- Drives an absolute encoder from a vehicle's steering gear; it transmits position only.
- Gear: 112 teeth, module 2, 20°, profile shift -0.3, 20 wide. Centre distance 128.
- Datum: gear's lower face.
- Encoder shaft: 10 diameter, hanging from above, its end at 4. A flat, 4 from the axis, runs from 4 to 30.
- Encoder body: starts at 34.
- Motion: gear swings 95° each way at 90°/s.
- Load: the encoder's friction only.
- It must be removable from the shaft, and must not slip on it.
- 300 a year, dry, lightly greased.

Module 2 at a centre distance of 128 leaves 16 teeth beside the gear's 112. Sixteen teeth would be slightly undercut at 20°; a profile shift of +0.3 prevents this, and it cancels the gear's -0.3, so the centre distance stays standard.

With no power to carry, aluminium is strong enough and quick to machine. The blank is turned and the teeth are hobbed.

The teeth are 16 wide and sit 2 inside each face of the gear, so small errors in height don't matter. Above them a plain hub, 24 across and 10 long, lies below the tooth roots and lets the hob run out. It carries an M4 set screw that bears on the shaft's flat. The hub ends at 28, which is 6 short of the encoder body.

CAD program (build123d, mm):

```python
"""Encoder pinion. z = 0 is its own lower face, 2 above the gear's."""

import math
from functools import cache
from build123d import *

MODULE = 2
PINION_TEETH = 16
SHIFT = 0.3
BACKLASH = 0.1


def sin(a):
    return math.sin(math.radians(a))


def cos(a):
    return math.cos(math.radians(a))


def tan(a):
    return math.tan(math.radians(a))


def polar(r, a):
    return (r * cos(a), r * sin(a))


def outline(*corners):
    """A face through corners (x, y) or (x, y, radius)."""
    points, runs, edges = [Vector(*c[:2]) for c in corners], [], []
    for k, (p, c) in enumerate(zip(points, corners)):
        a, b = (points[k - 1] - p).normalized(), (points[(k + 1) % len(points)] - p).normalized()
        r, half = c[2] if len(c) > 2 else 0, a.get_angle(b) / 2
        runs.append((p + a * (r / tan(half)), p + (a + b).normalized() * (r / sin(half) - r), p + b * (r / tan(half))) if r else (p,))
    for run, following in zip(runs, runs[1:] + runs[:1]):
        edges += [Edge.make_three_point_arc(*run)] if len(run) == 3 else []
        edges += [Edge.make_line(run[-1], following[0])] if (following[0] - run[-1]).length > 1e-6 else []
    face = Face(Wire(edges))
    return face if face.normal_at().Z > 0 else -face


def at(point, axis=(0, 0, 1), x=None):
    """The place whose z axis points along axis."""
    return Location(Plane(origin=point, z_dir=axis, x_dir=x or ((0, 1, 0) if abs(axis[0]) > 0.9 else Vector(1, 0, 0) - Vector(axis).normalized() * Vector(axis).normalized().X)))


def boss(d, z0, z1, *spots, mode=Mode.ADD):
    with Locations(*(spots or [(0, 0)])):
        with Locations((0, 0, (z0 + z1) / 2)):
            Cylinder(d / 2, abs(z1 - z0), mode=mode)


def bore(d, z0, z1, *spots):
    boss(d, z0, z1, *spots, mode=Mode.SUBTRACT)


def turned(*steps, mode=Mode.ADD):
    """Revolves a closed profile of (diameter, z) or (diameter, z, chamfer) about z."""
    points, profile = [Vector(s[0] / 2, s[1]) for s in steps], []
    for k, (p, s) in enumerate(zip(points, steps)):
        profile += [p + (q - p).normalized() * s[2] for q in (points[k - 1], points[(k + 1) % len(points)])] if len(s) > 2 else [p]
    revolve(Plane.XZ * outline(*[(p.X, p.Y) for p in profile]), Axis.Z, mode=mode)


def gear_outline(teeth, shift):
    """Involute teeth at 20 degrees, one of them on +x."""
    pitch_r = MODULE * teeth / 2
    base, root, tip = pitch_r * cos(20), pitch_r + MODULE * (shift - 1.25), pitch_r + MODULE * (shift + 1)
    involute = lambda r: math.tan(a := math.acos(min(base / r, 1))) - a
    half = lambda r: math.degrees((MODULE * (math.pi / 2 + 2 * shift * tan(20)) - BACKLASH) / (2 * pitch_r) + involute(pitch_r) - involute(r))
    steps = 2 if teeth > 50 else 5
    flank = [root + (tip - root) * k / steps for k in range(steps + 1)]
    return outline(*[polar(r, 360 * k / teeth + s * half(r)) for k in range(teeth) for s in (-1, 1) for r in flank[::-s]])


ALONG_X = (1, 0, 0)


def tip_diameter(teeth, shift):
    return MODULE * (teeth + 2 + 2 * shift)


SENSE_BORE = 10
SENSE_W = 16
SENSE_HUB = 26


@cache
def encoder_pinion_blank():
    with BuildPart() as blank:
        turned((SENSE_BORE, 0), (tip_diameter(PINION_TEETH, SHIFT), 0), (tip_diameter(PINION_TEETH, SHIFT), SENSE_W), (24, SENSE_W), (24, SENSE_HUB, 0.5), (SENSE_BORE, SENSE_HUB, 0.5))
    return blank.part


SET_SCREW = at((12, 0, SENSE_HUB - 5), ALONG_X)

with BuildPart() as pinion:
    add(encoder_pinion_blank())
    extrude(gear_outline(PINION_TEETH, SHIFT), SENSE_HUB, mode=Mode.INTERSECT)
    bore(4, -12, 0, SET_SCREW)

result = pinion.part
```
